- 1,200 a year, four per vehicle: each hangs one rail wheel and its brake under a bogie plate.
- Datum: the axle's line, along y, wheel toward +y; y 0 is the line of the plate's screws; z up.
- Bogie plate: underside at z 18; M6 screws at x ±16, 4 mm dowels at x ±7.
- Axle: 12 across, pressed in from inside; its head is 14 across, 2 thick.
- Wheel: its bearing's inner ring starts at y 18; wheel middle at y 30.
- Brake: seat at y 16, centring bore 34, M4 threads at x ±24. Its lead, 5 across, comes out toward the block 26 below the axle.
- A sliding carriage passes inside, up to y 7, its top at z 5.
- Load: 500 N upward at the wheel, 2.2 N m from the brake.

The carriage leaves room only above and outside it, so the block becomes an angle: a flange under the plate and a web beside the wheel. I mill it from 6061-T6.

The web is 8 mm thick, from y 8 to 16, which clears the carriage by 1 mm. The flange's underside is at z 7.5, 2.5 mm over the carriage, and its 10.5 mm take the M6 threads. The web ends 19 mm below the axle, so the brake's lead passes under it.

A 33.96 mm spigot centres the brake, and a 16 mm boss reaches to y 18 and meets the bearing's inner ring. Axle head and brake screws are sunk from inside, out of the carriage's way.

The wheel's 500 N act 18 mm from the web's middle. With every hole taken out at full depth, 9 N m over 315 mm³ gives 29 MPa.

CAD program (OpenSCAD, mm):

```openscad
// Axle block. An angle: its flange is screwed under the plate, its web holds the brake and the axle. That runs along y through the origin, the wheel is toward +y.

$fn = 96;
eps = 0.01;

CLEAR_4 = 4.5;
BEARING_BORE = 12;  // 6001
PIN_PRESS = 0.02;
SPIGOT_PLAY = 0.04;
PLATE_Z = 778;
DOWEL = 4;
AXLE_BLOCK_DOWELS = [-7, 7];
WHEEL_Y = 107;
WHEEL_Z = 760;
AXLE_HEAD = 14;
AXLE_HEAD_T = 2;
AXLE_BLOCK_Y = 89;
AXLE_WEB_Y = [97, 105];  // the branch carriage passes inside the web
AXLE_BLOCK_SCREWS = [-16, 16];
BRAKE_BORE = 34;
BRAKE_SCREWS = [-24, 24];
BRAKE_HEAD_DEEP = 4;

top = PLATE_Z - WHEEL_Z;
nose = WHEEL_Y - AXLE_BLOCK_Y;
under = AXLE_HEAD / 2 + 0.5;
inner = AXLE_WEB_Y[0] - AXLE_BLOCK_Y;
outer = AXLE_WEB_Y[1] - AXLE_BLOCK_Y;

// Extrudes an x, z profile from y = start to y = end.
module along_y(start, end) {
    translate([0, end, 0])
        rotate([90, 0, 0])
            linear_extrude(end - start)
                children();
}

module web() {
    along_y(inner, outer)
        offset(r = 4) offset(delta = -4)
            polygon([
                [15, -19], [30, -6], [30, top],
                [-30, top], [-30, -6], [-15, -19]
            ]);
}

module flange() {
    translate([-30, -8, under])
        cube([60, outer + 8, top - under]);
}

module flange_holes(diameter, xs) {
    for (x = xs)
        translate([x, 0, under - eps])
            cylinder(d = diameter, h = top - under + 2 * eps);
}

difference() {
    union() {
        web();
        flange();
        along_y(inner, outer + 1) circle(d = BRAKE_BORE - SPIGOT_PLAY);
        along_y(inner, nose) circle(d = 16);
    }

    // axle and its head
    along_y(inner - eps, nose + eps) circle(d = BEARING_BORE);
    along_y(inner - eps, inner + AXLE_HEAD_T) circle(d = AXLE_HEAD + 0.5);

    // brake screws and their heads
    for (x = BRAKE_SCREWS)
        translate([x, 0, 0]) {
            along_y(inner - eps, outer + eps) circle(d = CLEAR_4);
            along_y(inner - eps, inner + BRAKE_HEAD_DEEP) circle(d = 8);
        }

    flange_holes(6, AXLE_BLOCK_SCREWS);
    flange_holes(DOWEL - PIN_PRESS, AXLE_BLOCK_DOWELS);
}
```
